The frame joins a brush arm's two side cheeks to its tilt pivot. Nine a year, splashed with water.

Datum: pivot axis, at the frame's middle plane.
- Pivot: 6 mm shaft, between bush flanges 10.2 mm apart; fork floor 7.5 mm below. The shaft must be locked from below.
- Tilt: 10° each way, stopped at 12° by the body plates under the frame, 11 to 16 mm out on both sides, their edges 2.7 above.
- Cheeks: seats at 32 mm left and right. M3 shoulder screws, 4 mm shoulders reaching 2 mm past the seats, at 10 and 80 above.
- The right cheek's inner face is 27 mm out; from 20.2 to 74.8 above it has no seat.
- Tilt servo behind: shaft 58 above, 18 mm horn reaching forward to 1.5 behind the middle plane.
- Its link pin: M3, 22.5 left, 48 above, shoulder seated level with the horn's face; link in front; 295 N.
- Another servo, in front on the right, reaches 1.1 behind the middle plane near 20 above, and is clear by 66.

Worst load: 120 N upward, 110.5 mm forward.

The lug is the frame's only hold on the shaft, so it takes the whole moment: 120 N at 110.5 mm makes 13.3 N m. The lug is 12 mm wide and the plate 10 mm thick, so its neck sees 13,300/200 = 67 MPa. Beside the bore it can be double, so I choose 7075. At nine a year it is milled from plate. Bare 7075 pits where water splashes it, so the frame is anodised 0.01 mm thick and sealed after milling. Only its threads are masked, and thread lock keeps the water out of them. A bare bore would corrode against the stainless shaft, so it is anodised too: it is reamed 0.01 mm over, which the layer takes up. All sizes here hold after anodising.

The lower edge, 6 mm above the axis, is the tilt stop. At 12° the body plates' outer corners reach 16 sin 12° + 2.7 cos 12° = 5.97 mm towards it, so they meet there.

Thickness of 10 mm leaves 0.1 mm to each bush flange. A 34 × 32 mm window lets the horn through. Around the link, and behind the front servo, the plate is cut from the front to a 3.5 mm web. That web also puts the link pin's seat in the right plane.

On the right the edge steps in to 26.5 mm to clear the cheek. The left stile keeps its full width and an unbroken 10 mm thick outer edge, and carries most of the moment. Four 4 mm counterbores, 2.06 mm deep, locate the screw shoulders.

CAD program (CadQuery, mm):

```python
"""Yoke frame. A plate with a window for the tilt servo's horn, and the lug for the pivot shaft below. Its left stile carries most of the arm's moment.

x is right, y above and z backward. The origin is on the pivot axis, 110.5 in front of the frame's middle plane.
Of 7075, anodised 0.01 thick except in the threads; the sizes are those after anodising.
"""

from math import radians, tan
import cadquery as cq

LEAD_IN = 0.3
M3 = 3
PITCH = {M3: 0.5}
DRILL_POINT = 118
CHEEK_IN = 27
CHEEK_T = 9
CHEEK_TOP = 85
CHEEK_REBATE = 5
CHEEK_SHOULDER = (4, 6)
CHEEK_THREAD = 5
CHEEK_NIP = 0.06  # the shoulder screws' heads sink so far into the acetal cheeks before the shoulders bottom
FRAME_FRONT, FRAME_T, FRAME_WEB, FRAME_BOTTOM, LUG_R = 105.5, 10, 3.5, 6, 6
FRAME_BARS, FRAME_WAIST_X = (19, 76), 26.5  # the bars' inner edges; between them the frame clears the right cheek
FRAME_WINDOW_W, FRAME_WINDOW, LINK_BAY = 34, (34, 66), (-27, 54)
ROLL_PIN_AT = (-22.5, 48)
FRAME_W = 2 * (CHEEK_IN + CHEEK_REBATE)
FRAME_MID = FRAME_FRONT + FRAME_T / 2
FRAME_SCREW_ABOVE = (FRAME_BOTTOM + 4, CHEEK_TOP - 5)
FRAME_SEAT_DEPTH = CHEEK_SHOULDER[1] - (CHEEK_T - CHEEK_REBATE) + CHEEK_NIP
ROLL_BUSH = (6, 8, 7)

(low, high), (sill, lintel), half = FRAME_BARS, FRAME_WINDOW, FRAME_W / 2
link_x, link_top = LINK_BAY
front = cq.Workplane("XY", origin=(0, 0, FRAME_FRONT))
back = cq.Workplane("XY", origin=(0, 0, FRAME_FRONT + FRAME_T))


def frame_bay():
    """Where the frame is only a web: behind the front servo on the right, and behind the tilt servo's link on the left."""
    return (
        front.polyline([(0, low), (FRAME_W, low), (FRAME_W, lintel), (0, lintel), (0, link_top),
                        (link_x, link_top), (link_x, sill), (0, sill)])
        .close()
        .extrude(FRAME_T - FRAME_WEB)
        .edges("|Z and (<X or <Y)")
        .fillet(4.5)
    )


def screw_hole(above):
    """The seat and the blind thread of a shoulder screw in the left side."""
    seat_r, thread_r = CHEEK_SHOULDER[0] / 2, M3 / 2
    drill_r = (M3 - PITCH[M3]) / 2
    thread_end = FRAME_SEAT_DEPTH + CHEEK_THREAD + 1
    drill_end = thread_end + 1.6 * PITCH[M3]
    return (
        cq.Workplane("XY", origin=(-half, above, FRAME_MID))
        .polyline([(0, 0), (0, seat_r + LEAD_IN), (LEAD_IN, seat_r), (FRAME_SEAT_DEPTH, seat_r),
                   (FRAME_SEAT_DEPTH, thread_r), (thread_end, thread_r), (thread_end, drill_r),
                   (drill_end, drill_r), (drill_end + drill_r / tan(radians(DRILL_POINT / 2)), 0)])
        .close()
        .revolve(360, (0, 0, 0), (1, 0, 0))
    )


window = (
    front.center(0, (sill + lintel) / 2)
    .rect(FRAME_WINDOW_W, lintel - sill)
    .extrude(FRAME_T)
    .edges("|Z")
    .fillet(6)
)

frame = (
    cq.Workplane("XY", origin=(0, 0, FRAME_FRONT))
    .moveTo(LUG_R, 0)
    .lineTo(LUG_R, FRAME_BOTTOM)
    .lineTo(half, FRAME_BOTTOM)
    .lineTo(half, low)
    .lineTo(FRAME_WAIST_X, low)
    .lineTo(FRAME_WAIST_X, high)
    .lineTo(half, high)
    .lineTo(half, CHEEK_TOP)
    .lineTo(-half, CHEEK_TOP)
    .lineTo(-half, FRAME_BOTTOM)
    .lineTo(-LUG_R, FRAME_BOTTOM)
    .lineTo(-LUG_R, 0)
    .threePointArc((0, -LUG_R), (LUG_R, 0))
    .close()
    .extrude(FRAME_T)
)
frame = (
    frame.edges("|Z")
    .edges(cq.selectors.BoxSelector((-LUG_R - 1, FRAME_BOTTOM - 1, FRAME_FRONT),
                                    (LUG_R + 1, FRAME_BOTTOM + 1, FRAME_FRONT + FRAME_T)))
    .fillet(3.5)
)
frame = (
    frame.edges("|Z")
    .edges(cq.selectors.BoxSelector((FRAME_WAIST_X - 1, low - 1, FRAME_FRONT),
                                    (FRAME_WAIST_X + 1, high + 1, FRAME_FRONT + FRAME_T)))
    .fillet(2.2)
)
frame = frame.cut(window).cut(frame_bay())

# the pivot bush's bore, the roll pin's thread and the thread in the lug
frame = (
    frame.copyWorkplane(front.workplane(invert=True))
    .pushPoints([(0, 0)])
    .cskHole(ROLL_BUSH[0], ROLL_BUSH[0] + 2 * LEAD_IN, 90)
    .copyWorkplane(back)
    .pushPoints([ROLL_PIN_AT])
    .hole(M3)
    .copyWorkplane(cq.Workplane("XZ", origin=(0, -LUG_R, FRAME_MID)))
    .pushPoints([(0, 0)])
    .hole(M3, LUG_R - ROLL_BUSH[0] / 2 + 0.5)
)

for above in FRAME_SCREW_ABOVE:
    hole = screw_hole(above)
    frame = frame.cut(hole).cut(hole.mirror("YZ"))

result = frame
```
